The concave edge of a hollow table leg needs a closing strip between the leg's two flat sides. The seats in those sides are 86 mm apart. The strip's visible face follows an arc of 700 mm radius, which starts at the foot, 130 mm from the foot's middle, and ends 248 mm further along and 563 mm up. It is glued to both sides along its whole length and ties them together; the leg's bending load stays in the sides. Behind it the leg is hollow. The face is painted white along with the rest of the leg and sits where shoes touch it. 3,000 a year are wanted.

Only one gentle curve is asked for, so a flat strip can be sprung to shape and needs no moulding press. Plywood 4 mm thick does this: at a radius of about 702 mm its faces stretch or shorten by 2/702, or 0.3 %.

The strip is 86 mm wide to fill the seats, and about 638 mm long around the arc. It is cut flat with square ends and pushed into the curved seats, where the glue then keeps the bend.

The 4 mm thickness lies behind the 700 mm face, so the leg's outline stays as given. Glued along both edges, the strip also stops the two sides from sliding past each other. It is filled, sanded and painted with the finished leg.

CAD program (CadQuery, mm):

```python
"""Belly skin."""

from math import asin, cos, sin, sqrt
import cadquery as cq

LEG_H = 575
LEG_T = 98
LEG_FOOT = 260
LEG_TIP = 378
TIP_H = 12
BELLY_R = 700
CHEEK_T = 12
REBATE = 6
SKIN_T = 4
BLOCK_W = LEG_T - 2 * (CHEEK_T - REBATE)


def arc_centre(start, end, radius):
    chord = cq.Vector(end) - cq.Vector(start)
    return cq.Vector(start) + chord * 0.5 + cq.Vector(chord.y, -chord.x).normalized() * sqrt(radius**2 - chord.Length**2 / 4)


BELLY = arc_centre((LEG_FOOT / 2, 0), (LEG_TIP, LEG_H - TIP_H), BELLY_R)
BELLY_SKIN = (BELLY, BELLY_R, asin(-BELLY.y / (BELLY_R + SKIN_T)), asin((LEG_H - TIP_H - BELLY.y) / BELLY_R))


def skin(centre, radius, start, end):
    def point(r, angle):
        return (-r * cos(angle), r * sin(angle))

    middle = (start + end) / 2
    outer = radius + SKIN_T
    return (
        cq.Workplane("XY", origin=(centre.x, centre.y, -BLOCK_W / 2))
        .moveTo(*point(radius, start))
        .threePointArc(point(radius, middle), point(radius, end))
        .lineTo(*point(outer, end))
        .threePointArc(point(outer, middle), point(outer, start))
        .close()
        .extrude(BLOCK_W)
    )


result = skin(*BELLY_SKIN)
```
